Your part holds a lamp under a spinning code disc and a circuit board above it. Heights are from the metal plate that it stands on; angles are about the shaft's axis.

The plate has a centring bore of 16, free for 2 mm down, and M2 threads at radius 12.7, 30° and 210°. Their screws have 4.6 flanges and are reached from above. With them slack, the part must turn 4° each way about the axis.

The lamp stands at radius 7.5, 270°. Its rim is 5.9 across and 0.6 thick, its body 5.4, its height 5. Two 0.45 leads, 2.54 apart, leave under the rim, run outward and rise to the board at radius 12.3. The disc, 19.8 across, lies at 9.4, on a hub 8.2 thick that enters from above.

The board is 30 across and 1.6 thick, with its underside at 11.3 and a notch 4.2 wide over each of the plate's screws, for the key. Tapping screws, 2.2 x 6.5, hold it at radius 12.5, 150° and 330°. A cover leaves 30.9. It gets to 100 °C. Quantity: 20,000 yearly.

Lamp cradle, posts and spigot in one piece suit a moulding. PBT-GF30 stays stiff and keeps its size at 100 °C.

The frame is a cup 30 across with a wall of 1.5 at the rim and a 2 mm base. A spigot of 15.94 turns in the plate's bore, and the screws run in arc slots that allow the 4° each way. The wall is opened 7 wide at each screw, for the heads.

Two posts carry the board at 11.3. They are 4.4 thick and pass the disc with about 0.4. Each has a 1.8 hole, 6.2 deep, for the screw's 4.9, and is cored from below against sink marks.

The lamp stands on a rib 1.5 high, narrow enough to fit between its leads, which pass beside and under it. Two cheeks hold the rim with 0.1 of play; they are open toward the leads and the hub. They don't stop the lamp from lifting or tipping, so it is glued in, upright. The lamp's top comes to 8.5, 0.9 under the disc. The 9 mm hole clears the hub. All walls draw straight, so no slides are needed.

CAD program (FreeCAD, mm):

```python
"""Encoder frame. Its base lies on the metal plate at z = 0; the board closes its mouth."""

import math
import FreeCAD as App
import Part
from FreeCAD import Vector

FLANGE_T = 4
HOUSING_L = 59.6
SHIELD_T = 4
LEAD_IN = 0.4
CLEAR = {2: 2.3, 2.5: 2.8, 3: 3.3}
REAR_SEAT_FLOOR = -6.8
PLATFORM_H = 4.8
FRAME_PILOT_D, FRAME_PILOT_PLAY, FRAME_PILOT_L = 16, 0.06, 1.6  # the plate's bore, the spigot's play in it and the spigot's length
HUB_L = 11.4
DISC_T = 0.2
DISC_GAP = 0.5
TRACK_R = 7.5  # the lamp's radius; a light receiver and its mask face it from under the board
MASK, RECEIVER = (4.6, 0.3), (6, 0.9)  # side, thickness
BODY_D, BODY_WALL, BODY_BASE, BODY_HOLE_D, MOULD_DRAFT = 30, 1.5, 2, 9, 0.7
BODY_SCREW_R = 12.7
BODY_SCREW_ANGLES = (30, 210)
TRIM = 4
BODY_WINDOW_W = 7
POST_R, POST_D, POST_HOLE_D, POST_HOLE_DEEP, POST_ANGLES = 12.5, 4.4, 1.8, 6.2, (150, 330)
LAMP_D = 5.4
LAMP_RIM_D = 5.9
LAMP_RIM_T = 0.6
LAMP_LIFT = 1.5
LAMP_PITCH = 2.54
LAMP_LEAD = 0.45
CRADLE_WALL, CRADLE_PLAY, CRADLE_W = 1, 0.1, 4
X_HOUSING = -FLANGE_T
X_SHIELD = X_HOUSING - HOUSING_L
X_COVER = X_SHIELD - SHIELD_T
X_HUB = X_SHIELD + REAR_SEAT_FLOOR
X_BODY = X_COVER - PLATFORM_H
X_DISC = X_HUB - HUB_L
X_MASK = X_DISC - DISC_T - DISC_GAP
X_ENCODER_BOARD = X_MASK - MASK[1] - RECEIVER[1]
BODY_H = X_BODY - X_ENCODER_BOARD
ORIGIN, Z = Vector(0, 0, 0), Vector(0, 0, 1)


def polar(radius, angle):
    return radius * math.cos(math.radians(angle)), radius * math.sin(math.radians(angle))


def lean(height, angle):
    return height * math.tan(math.radians(angle))


POSTS = [polar(POST_R, a) for a in POST_ANGLES]


def section(*points):
    """Half the section of a round feature, as (radius, z)."""
    corners = [Vector(r, 0, z) for r, z in points]
    return Part.Face(Part.makePolygon(corners + corners[:1]))


def window(half, z):
    """Outline of a screw's window in the wall, at angle 0."""
    x = BODY_D / 2
    return Part.makePolygon([Vector(x - half, -half, z), Vector(x + half, -half, z), Vector(x + half, half, z),
                             Vector(x - half, half, z), Vector(x - half, -half, z)])


def arc_slot(radius, trim, width):
    """Face of a round-ended slot along an arc, from -trim to trim."""
    r = width / 2
    a, b = Vector(*polar(radius + r, -trim)), Vector(*polar(radius + r, trim))
    c, d = Vector(*polar(radius - r, trim)), Vector(*polar(radius - r, -trim))
    end = Vector(*polar(radius, trim)) + Vector(*polar(r, trim + 90))
    start = Vector(end.x, -end.y, 0)
    arcs = [Part.Arc(a, Vector(radius + r, 0, 0), b), Part.Arc(b, end, c),
            Part.Arc(c, Vector(radius - r, 0, 0), d), Part.Arc(d, start, a)]
    return Part.Face(Part.Wire([arc.toShape() for arc in arcs]))


outer, slope, deep = BODY_D / 2, lean(BODY_H, MOULD_DRAFT), BODY_H - BODY_BASE
pilot, c = (FRAME_PILOT_D - FRAME_PILOT_PLAY) / 2, LEAD_IN
frame = section((BODY_HOLE_D / 2, 0), (BODY_HOLE_D / 2, BODY_BASE), (outer - BODY_WALL - 2 * slope, BODY_BASE), (outer - BODY_WALL - slope, BODY_H), (outer - slope, BODY_H), (outer, 0),
                (pilot, 0), (pilot, c - FRAME_PILOT_L), (pilot - c, -FRAME_PILOT_L), (pilot - BODY_WALL, -FRAME_PILOT_L), (pilot - BODY_WALL, 0)).revolve(ORIGIN, Z, 360)

opening = Part.makeLoft([window(BODY_WINDOW_W / 2, BODY_BASE),
                         window(BODY_WINDOW_W / 2 + lean(deep, MOULD_DRAFT), BODY_H)], True, True)
frame = frame.cut([opening.rotated(ORIGIN, Z, a) for a in BODY_SCREW_ANGLES]).removeSplitter()  # opens the wall at the screws

slot = arc_slot(BODY_SCREW_R, TRIM, CLEAR[2]).extrude(Vector(0, 0, BODY_BASE))
frame = frame.cut([slot.rotated(ORIGIN, Z, a) for a in BODY_SCREW_ANGLES])  # slots to trim the commutation

frame = frame.fuse([Part.makeCone(POST_D / 2 + slope, POST_D / 2, deep, Vector(x, y, BODY_BASE)) for x, y in POSTS]).removeSplitter()
frame = frame.cut([Part.makeCone(POST_HOLE_D / 2 - 0.06, POST_HOLE_D / 2, POST_HOLE_DEEP, Vector(x, y, BODY_H - POST_HOLE_DEEP)) for x, y in POSTS])
frame = frame.cut([Part.makeCone(POST_D / 3, POST_D / 3 - slope, BODY_H - POST_HOLE_DEEP - BODY_WALL, Vector(x, y, 0)) for x, y in POSTS])  # cores the posts out

# the lamp's cradle: two cheeks, open toward the hub and toward its leads
lamp = Vector(0, -TRACK_R, BODY_BASE)
rim_r, cradle_h = (LAMP_RIM_D + CRADLE_PLAY) / 2, LAMP_LIFT + 2 * LAMP_RIM_T
cradle = Part.makeCylinder(rim_r + CRADLE_WALL, cradle_h, lamp).cut(Part.makeCylinder(rim_r, cradle_h, lamp))
cradle = cradle.common(Part.makeBox(BODY_D, CRADLE_W, cradle_h, lamp - Vector(BODY_D / 2, CRADLE_W / 2, 0)))

rib_w = LAMP_PITCH - 2 * LAMP_LEAD
rib = Part.makeBox(rib_w, LAMP_D, LAMP_LIFT, lamp - Vector(rib_w / 2, LAMP_D / 2, 0))  # it stands on this rib

result = frame.fuse(cradle.Solids + [rib]).removeSplitter()
Part.show(result)
```
